Each arm of a two-armed robot is bolted to a flat seat on a welded steel torso. Design that seat; 40 are needed a year.

Datum: the centre of the seat's upper face, with u across the torso's walls and v along them.

- The arm's foot is 375 mm square. It takes four M16 screws at u, v = ±167.5 mm and two 12 mm dowels at u = ±130, v = −170 mm.
- The seat is welded onto two parallel S235 walls, 12 mm thick, with outer faces at u = ±140 mm.
- Another plate begins at v = −193 mm on one seat, and at v = +193 mm on the other.
- The arm weighs 130 kg. When it brakes, it tips the seat with up to 3.3 kN m in any direction.
- The foot must bear flat after all welding is done.
- The torso turns with the arms, so needless mass is unwelcome. Indoors, painted.

Flatness after welding decides the process. The pad is laser-cut from 25 mm S235 and welded to the walls; then 2 mm are milled off its top, and the holes are drilled and tapped in the flat face. 23 mm remain.

At 380 mm square it shows 2.5 mm round the arm's foot. The screws stand 27.5 mm outside the walls, so the plate bends there. Tipping pulls hardest across the corners, where one screw takes 3.3 kN m / 0.474 m = 7.0 kN, or 192 N m at the wall. Over some 80 mm of width that is about 27 MPa, far under the steel's yield of 225 MPa. The M16 threads run right through and have 23 mm of steel, 1.4 diameters.

The dowel holes lie above the walls. They are reamed only 18 mm deep, which keeps 5 mm of plate between them and the welded side. A 230 mm hole in the middle, between the walls, saves 7.5 kg.

The model, in CadQuery:

```python
"""Arm pad. The origin is the centre of the welded underside; the milled upper face is at z = 23, x is u and y is v."""

import cadquery as cq

FACED = 2  # off a welded plate, where it is milled flat after welding
PLATE = 25
PAD, PAD_HOLE = 380, 230
FOOT_HOLES = 335
FOOT_PINS = (130, 170)

FOOT_PIN_POINTS = [(s * FOOT_PINS[0], -FOOT_PINS[1]) for s in (-1, 1)]

result = (
    cq.Workplane("XY")
    .box(PAD, PAD, PLATE - FACED, centered=(True, True, False))
    .edges("|Z")
    .fillet(20)
    .faces(">Z")
    .workplane(origin=(0, 0, 0))
    .hole(PAD_HOLE)
    .rarray(FOOT_HOLES, FOOT_HOLES, 2, 2)
    .hole(16)
    .pushPoints(FOOT_PIN_POINTS)
    .hole(12, 18)
)
```
